- Bracket that holds an action camera in a gimbal and tilts with it. 100 a year.
- Datum: where the tilt axis (x, right as seen from in front) meets the roll axis (y, back); z up, mm.
- Drive hub: flat face 20 across at x = −17, three M2 screws on a 12 circle, one at the front.
- Camera: 59 wide, 41 high, 21 deep, 75 g. Centre at x = 17, back face at y = 10.5.
- A clamp round the camera pulls back against this bracket: legs 6.35 wide, M2 screws at x = 15.8, z = ±22.6.
- A plug, 4 × 11, enters the camera's back at x = −2, z = 0. Its board, 16 × 16, sticks on behind.
- End stop: a fixed 2 mm pin at x = −16, z = 4, comes forward to y = 20. It must block a full turn, yet allow 45° up and 130° down.
- A fixed arm stands behind at y = 31.

The hub is at the camera's side and the clamp pulls from its back, so the carrier is an L: one piece of 1.9 mm aluminium 5052, laser-cut and bent once with a 2 mm inner radius. The bend ends 0.6 mm short of the camera's left end.

Both legs are 20 mm wide, the hub's width. The side leg ends in a half circle about the tilt axis.

At the clamp, the back leg becomes an upright strip 6.35 mm wide and 51.5 mm tall, just enough to carry the two screws above and below the camera. A 5 × 12 mm opening gives the plug 0.5 mm on each side.

A lug 4 mm wide rises 23.5 mm from the tilt axis. The stop pin's tip is 20.4 mm from that axis, so they overlap by 3 mm. The lug meets the pin about 25° beyond the 45° upward limit, and long after 130° down.

CAD program (build123d, mm):

```python
"""Camera carrier."""

from math import cos, radians, sin
from build123d import *

M2_CLEAR = 2.2
MIDDLE = 1.9
GM_L = 13
GM_ROTOR_CIRCLE = 12
ROLL_ARM_SIDE = 37
HUB_L = 7
CARRIER_X = -ROLL_ARM_SIDE + GM_L + HUB_L
CAMERA, CAMERA_AT = (59, 21, 41), (17, 0)
CARRIER_BACK = CAMERA_AT[1] + CAMERA[1] / 2
CARRIER_W, CARRIER_BEND = 20, 2
CLAMP_X = 15.8
CLAMP_W = 6.35
CLAMP_LEG = 4
CLAMP_INSIDE = CAMERA[2] + 0.2
CLAMP_PITCH = CLAMP_INSIDE + CLAMP_LEG
STOP_LUG = (4, 23.5)
BUS_PORT, BUS_PORT_X = (5, 12), -2


def polar(radius, angle):
    return radius * cos(radians(angle)), radius * sin(radians(angle))


def rounded_outline(corners):
    """A face through corners (x, y, radius)."""
    with BuildSketch() as sketch:
        with BuildLine():
            FilletPolyline([c[:2] for c in corners], radius=[c[2] for c in corners], close=True)
        make_face()
    face = sketch.sketch.face()
    return face if face.normal_at().Z > 0 else -face


GM_ROTOR_HOLES = [polar(GM_ROTOR_CIRCLE / 2, a) for a in (60, 180, 300)]
TILT_FACE = Plane((-ROLL_ARM_SIDE, 0, 0), x_dir=(0, 1, 0), z_dir=(1, 0, 0))


def angle_section(corner, ends, radius, thickness):
    """A strip bent through a right angle. corner: the inner faces' meeting point; ends: how far the legs reach from it along x and y."""
    (x, y), (u, v) = corner, ends
    out_x, out_y = x - thickness * u / abs(u), y - thickness * v / abs(v)
    return rounded_outline([(x + u, y, 0), (x, y, radius), (x, y + v, 0), (out_x, y + v, 0), (out_x, out_y, radius + thickness), (x + u, out_y, 0)])


inner = CARRIER_X + MIDDLE
side, back = TILT_FACE.offset(GM_L + HUB_L), Plane((0, CARRIER_BACK, 0), x_dir=(1, 0, 0), z_dir=(0, -1, 0))
with BuildPart() as carrier:
    with BuildSketch():
        add(angle_section((inner, CARRIER_BACK), (CLAMP_X - inner, -CARRIER_BACK), CARRIER_BEND, MIDDLE))
    extrude(amount=CARRIER_W / 2, both=True)
    with BuildSketch(side):
        Circle(CARRIER_W / 2)
        Rectangle(CARRIER_W, CARRIER_W, align=(Align.MAX, Align.CENTER), mode=Mode.INTERSECT)
        RectangleRounded(*STOP_LUG, 1.5, align=(Align.CENTER, Align.MIN))
    extrude(amount=MIDDLE)
    with BuildSketch(side):
        with Locations(GM_ROTOR_HOLES):
            Circle(M2_CLEAR / 2)
    extrude(amount=MIDDLE, mode=Mode.SUBTRACT)
    with BuildSketch(back):
        with Locations((CLAMP_X, 0)):
            SlotCenterToCenter(CLAMP_PITCH, CLAMP_W, rotation=90)
    extrude(amount=-MIDDLE)
    with BuildSketch(back):
        with Locations((CLAMP_X, -CLAMP_PITCH / 2), (CLAMP_X, CLAMP_PITCH / 2)):
            Circle(M2_CLEAR / 2)
        with Locations((BUS_PORT_X, 0)):
            RectangleRounded(*BUS_PORT, 1)
    extrude(amount=-MIDDLE, mode=Mode.SUBTRACT)

result = carrier.part
```
